Four M6 screws hold a plastic cover up against the steel floor plate of a rolling pedestal, and at each of them a spacer keeps the cover's 3.5 mm floor 17.5 mm below the plate. It stands in an 18 mm hole through a ballast plate, and the hole for the screw in the cover is 8 mm wide. Each screw clamps with about 1 kN, the place is dry, and 800 are needed a year.

This is a plain tube, 17.5 mm long, sawn from 16 x 8 mm aluminium. Stock tube has both diameters already, so the length is the only size to make.

The outside leaves 1 mm all round in the 18 mm hole. The 8 mm bore leaves the same round the screw, so the spacer needn't be centred. Its end bears on the plastic with 151 mm², which makes 6.6 MPa under 1 kN. That is low enough for a nylon floor. A solid metal path also stops the screw from pulling the cover's floor upward as it is tightened.

CAD program (FreeCAD, mm):

```python
"""Tub spacer."""

import FreeCAD as App
import Part
from FreeCAD import Vector

COVER_WALL, TUB_Z = 3.5, 57
CASTOR_H = 78  # height of the floor plate's underside above the ground; TUB_Z: that of the cover's underside


def make_tub_spacer():
    height = CASTOR_H - TUB_Z - COVER_WALL
    return Part.makeCylinder(16 / 2, height).cut(Part.makeCylinder(8 / 2, height))


result = make_tub_spacer()
Part.show(result)
```
